- What it does: a raised panel for the owner's name on the front of a robot's shoulder. It needs a clear field of at least 65 × 15 mm.
- Where it sits: on a flat, painted aluminium disc, 165 mm in diameter and 2 mm thick. The panel is level and centred 57 mm above the disc's middle.
- Keep clear of: a screw head 7.6 mm across, 77 mm above the middle, which must come out with the panel in place; and the disc's rim.
- The disc must not be pierced, as cables lie behind it.
- Use: indoor workshops, wiped with oily rags, brushed by sleeves and hands. No load.
- Quantity: 300 a year.

A plate of 73 × 21 mm gives the lettering field a margin of 3 to 4 mm all round. Its upper edge lies 67.5 mm above the disc's middle, so 5.7 mm stays free below the screw head. The upper corners also stay more than 5 mm inside the rim.

Since the disc may not be pierced, the plate has no holes and is bonded over its whole back, about 15 cm². I cut it by laser from 1 mm 5052 sheet, which needs no tool. Being aluminium like the disc, it expands with it and doesn't work the adhesive. The corners have 1 mm radii, and tumbling takes the burr off the edges before painting, so nothing catches a sleeve or rag.

CAD program (CadQuery, mm):

```python
"""Name plate. The origin lies in line with the disc's middle; y runs down, and z from the plate's face toward the disc."""

import cadquery as cq

NAME_PLATE_AT, NAME_PLATE_SIZE = (0, -57), (73, 21, 1)

result = (
    cq.Workplane("XY")
    .center(*NAME_PLATE_AT)
    .box(*NAME_PLATE_SIZE, centered=(True, True, False))
    .edges("|Z")
    .fillet(1)
)
```
